Under the steering column of an open electric cart, a cross beam stands on two upright steel posts of 40 × 40 × 2 square tube. We need the piece that joins the bottom of each post to the side rail beneath, 30,000 a year, and it must let the beam come off for repair.

The rail is aluminium tube with a level top, 50 mm wide with corner radii of 5, and a 4 mm wall that can take M8 threads along its centre line. The post stands in the middle of that line, its sides square to the rail. When a driver climbs in by the steering wheel, the joint sees 190 N m, acting 41° off the rail's direction, and a lift of 0.4 kN. It is exposed to rain and dirt.

Steel can't be welded to the aluminium rail, so the post gets a flat foot, welded to it and bolted down. The foot is 48 wide, just within the rail, and 100 long, with a bolt hole 37 either side of the post's middle. That leaves 17 mm from the post's face to the bolt, enough for the head, a socket and the weld.

The moment splits into 143 N m along the rail and 125 across it. Across, the foot can only lever on the rail's flat half width of 20, so this part counts most: together with the lift, one bolt pulls with about 5 kN. Over 17 mm that bends the plate with 85 N m; at 8 mm thick it sees about 165 MPa, and S355 leaves a factor of two.

A blank with R8 corners and two drilled 9 mm holes is all it takes. It is powder coated together with the welded beam.

The model, in build123d:

```python
"""Stay foot."""

import math
from build123d import *

X, Y, Z = Vector(1, 0, 0), Vector(0, 1, 0), Vector(0, 0, 1)
SIDES = (1, -1)  # toward either end of the foot, along the rail
CUT = Mode.SUBTRACT
STAY_FOOT = (100, 48, 8)
STAY_BOLT_OFF = 37


def place(at=(0, 0, 0), z=Z, x=None):
    """A position whose z axis points along z."""
    z = Vector(z).normalized()
    x = Vector(x) if x is not None else Y if abs(z.X) > 0.9 else X
    return Location(Plane(Vector(at), x - z * x.dot(z), z))


def oblong(u0, u1, v0, v1, r=0):
    return [(u0, v0, r), (u1, v0, r), (u1, v1, r), (u0, v1, r)]


def profile(corners, plane=Plane.XY, inset=0):
    """A sketch through corners (u, v, radius), drawn in by inset."""
    points = [Vector(*c[:2]) for c in corners]
    if sum(a.cross(b).Z for a, b in zip(points, points[1:] + points[:1])) < 0:
        corners, points = corners[::-1], points[::-1]
    ends, edges = [], []
    for k, p in enumerate(points):
        a, b = (p - points[k - 1]).normalized(), (points[(k + 1) % len(points)] - p).normalized()
        turn = math.atan2(a.cross(b).Z, a.dot(b))
        p += Z.cross(a + b) * (inset / (1 + a.dot(b)))
        r = corners[k][2] if len(corners[k]) > 2 else 0
        r = max(r - inset * math.copysign(1, turn), 1) if r else 0
        run = r * math.tan(abs(turn) / 2)
        ends.append((p - a * run, p + b * run, a))
    for (start, end, way), after in zip(ends, ends[1:] + ends[:1]):
        if (end - start).length > 1e-6:
            edges.append(Edge.make_tangent_arc(start, way, end))
        if (after[0] - end).length > 1e-6:
            edges.append(Edge.make_line(end, after[0]))
    return plane * Face(Wire(edges))


def rod(d, at, along, length, draft=0):
    """A cylinder from at; with draft, a cone that narrows along its way."""
    plane = Plane(place(at, along))
    return Solid.make_cone(d / 2, d / 2 - length * math.tan(math.radians(draft)), length, plane) if draft else Solid.make_cylinder(d / 2, length, plane)


def holes(d, points, along, depth):
    """Cuts a hole from each point in the piece being built."""
    add([rod(d, p, along, depth) for p in points], mode=CUT)


length, width, t = STAY_FOOT
with BuildPart() as foot:
    extrude(profile(oblong(-length / 2, length / 2, -width / 2, width / 2, 8)), t)
    holes(9, [(v * STAY_BOLT_OFF, 0, 0) for v in SIDES], Z, t)

result = foot.part
```
